- This piece sits on a stepper motor's shaft and carries the fulcrum of a lever, which sets the height of a sewing machine's presser foot.
- Datum: the shaft's axis and the rear face of the motor's bracket.
- Shaft: 8 mm, reaching 18 mm behind the bracket, with a flat 0.5 mm deep from 3 mm on.
- Fulcrum: a 5 mm dowel pin, 44 mm from the axis. The lever on it lies 6 to 11 mm behind the bracket.
- Swing: from 42° below level to 6° above, with the pin to the right.
- A proximity switch looks down from 14 mm above the axis, 0 to 10 mm behind the bracket. It sees steel within 2 mm, and must be on at the upper end of the swing and off at the lower.
- Torque: up to 1.4 N m, reversing at every stitch.
- 200 a year.

1.4 N m at 44 mm is 32 N on the pin. The arm is 8 mm wide and 5 mm thick. At the hub's edge it sees 32 x 35 / 53 = 21 MPa, so C45 needs no hardening. The arm fits in the 6 mm in front of the lever with a little air on both sides.

The crank is milled from a block, because hub, arm and a lobe for the switch are then one piece and can't shift against each other. The lobe stands square to the arm and reaches 12.5 mm from the axis. With the arm near level it points up and passes 1.5 mm under the switch. With the arm at its lowest the lobe has swung aside and lies 3.3 mm below the switch, out of its reach.

The hub is 12.5 mm long, so an M4 set screw fits behind the arm, opposite the pin, and bears on the flat. The dowel hole is 0.02 mm under size for a press fit.

The part in CadQuery (millimetres):

```python
"""Height crank.

Z runs back along the shaft, from the crank's front face, which lies 0.5 behind the bracket. X runs to the fulcrum, and Y down when the arm is level.
"""

import cadquery as cq

PIN_PRESS = 0.02
LINK_THICK = 5
HEIGHT_CRANK = 44
HEIGHT_LOBE = 12.5  # it meets the home sensor with the foot at its highest


def link(length, first, second, shank):
    """A link along X, with an eye at each end."""
    return (
        cq.Workplane("XY")
        .circle(first / 2)
        .extrude(LINK_THICK)
        .union(cq.Workplane("XY").center(length, 0).circle(second / 2).extrude(LINK_THICK))
        .union(cq.Workplane("XY").center(length / 2, 0).rect(length, shank).extrude(LINK_THICK))
        .edges("|Z")
        .filter(lambda e: 0 < e.Center().x < length)
        .fillet(4.5)
    )


lobe = cq.Workplane("XY").center(0, 5.5 - HEIGHT_LOBE).circle(5.5).extrude(LINK_THICK)

crank = (
    link(HEIGHT_CRANK, 18, 11, 8)
    .union(lobe)
    .edges("|Z")
    .filter(lambda e: e.Center().y < -7)
    .fillet(4.5)
    .union(cq.Workplane("XY").circle(18 / 2).extrude(12.5))
)

crank = (
    crank
    .cut(cq.Workplane("XY").circle(8.02 / 2).extrude(12.5))
    .cut(cq.Workplane("XY").center(HEIGHT_CRANK, 0).circle((5 - PIN_PRESS) / 2).extrude(LINK_THICK))
    .cut(cq.Workplane("YZ", origin=(-9, 0, 8.5)).circle(4 / 2).extrude(7))
)

result = crank
```
